Four gearmotors in each vehicle, 240 a year, hang from two upright posts by a piece that also lets their toothed belts be tensioned once at assembly, by about 4 mm either way. From the gearbox axis, the posts' centrelines are at x -133.5 and 49.5 with M8 threads at y ±44, the hull's end wall may stand 12.5 mm beyond either post line, and a fixed bar 72 mm above the axis holds an M6 screw that pulls upward with 1.2 kN at x 0. The gearbox has a 50 mm pilot and four M6 threads on a 70 mm circle, at 45 degrees; its pulley has a 43 mm hub and a 60 mm flange that begins 14 mm from the gearbox face, and the belt pulls with up to 1.25 kN.

The pulley's flange leaves less than 14 mm for the thickness, so I take 12 mm of 6061-T6. A laser cuts the outline, the pilot hole and the slots, and only the screw holes need drilling.

The plate measures 207 x 120 mm. It ends 12 mm past each post line, just short of the end wall. Four upright slots, 9 mm wide with 8 mm between end centres, give the travel. Once tensioned, the M8 bolts hold by friction: at 10 kN each and a coefficient of 0.15 that is 6 kN, against 1.25 kN from the belt.

The pilot hole is 50.5 mm, so the pulley's hub can start inside the plate. The flange would have no gap to ordinary screw heads, so the four gearbox holes are countersunk. The jack screw enters an M6 thread in the top edge, 20 mm deep, and nearly 11 mm of metal remains between its core hole and the pilot hole.

CAD program (CadQuery, mm):

```python
"""Wheel motor plate."""

import math
import cadquery as cq

PITCH = {3: 0.5, 4: 0.7, 5: 0.8, 6: 1, 8: 1.25, 10: 1.5, 12: 1.75}
CLEAR = {3: 3.4, 4: 4.5, 5: 5.5, 6: 6.6, 8: 9, 10: 11, 12: 13}
SINK = {6: 13.5}  # countersink for ISO 10642
CUT_FIT = 0.5  # is added to a laser-cut hole round a spigot
BOTH = (-1, 1)
HULL_L = 720
ARMOUR = 6
POST_W = 25
INNER_Y = HULL_L / 2 - ARMOUR
AXLE_Y = 250
BAY_HALF = INNER_Y - POST_W / 2 - AXLE_Y
MOTOR_OFFSET = 42
MOTOR_PLATE_T, MOTOR_SLOT, MOTOR_PLATE_RIM, WHEEL_BOLT_Y = 12, 8, 12, 44
GEARBOX_PILOT = 50
GEARBOX_CIRCLE = 70


def ring_of(count, circle, start=0):
    return [(circle / 2 * math.cos(a), circle / 2 * math.sin(a)) for a in (math.radians(start + 360 * k / count) for k in range(count))]


GEARBOX_SCREWS = ring_of(4, GEARBOX_CIRCLE, 45)
WHEEL_PLATE_BOLTS = [(s * BAY_HALF - MOTOR_OFFSET, k * WHEEL_BOLT_Y) for s in BOTH for k in BOTH]
WHEEL_PLATE_TOP = WHEEL_BOLT_Y + MOTOR_PLATE_RIM + MOTOR_SLOT / 2
JACK_D, JACK_DEPTH = 6, 20

left, right = WHEEL_PLATE_BOLTS[0][0], WHEEL_PLATE_BOLTS[-1][0]

plate = (
    cq.Workplane("XY")
    .center((left + right) / 2, 0)
    .rect(right - left + 2 * MOTOR_PLATE_RIM, 2 * WHEEL_PLATE_TOP)
    .extrude(MOTOR_PLATE_T)
    .edges("|Z")
    .fillet(6)
)
plate = (
    plate.faces(">Z")
    .workplane(origin=(0, 0, 0))
    .hole(GEARBOX_PILOT + CUT_FIT)
    .faces(">Z")
    .workplane(origin=(0, 0, 0))
    .pushPoints(GEARBOX_SCREWS)
    .cskHole(CLEAR[6], SINK[6], 90)
)

slots = (
    cq.Workplane("XY")
    .pushPoints(WHEEL_PLATE_BOLTS)
    .slot2D(MOTOR_SLOT + CLEAR[8], CLEAR[8], 90)
    .extrude(MOTOR_PLATE_T)
)

# A blind thread has four pitches of core hole under it.
jack_plane = cq.Workplane("XZ", origin=(0, WHEEL_PLATE_TOP, MOTOR_PLATE_T / 2))
jack_thread = jack_plane.circle(JACK_D / 2).extrude(JACK_DEPTH)
jack_core = jack_plane.circle((JACK_D - PITCH[JACK_D]) / 2).extrude(JACK_DEPTH + 4 * PITCH[JACK_D], combine=False)

result = plate.cut(slots).cut(jack_thread).cut(jack_core)
```
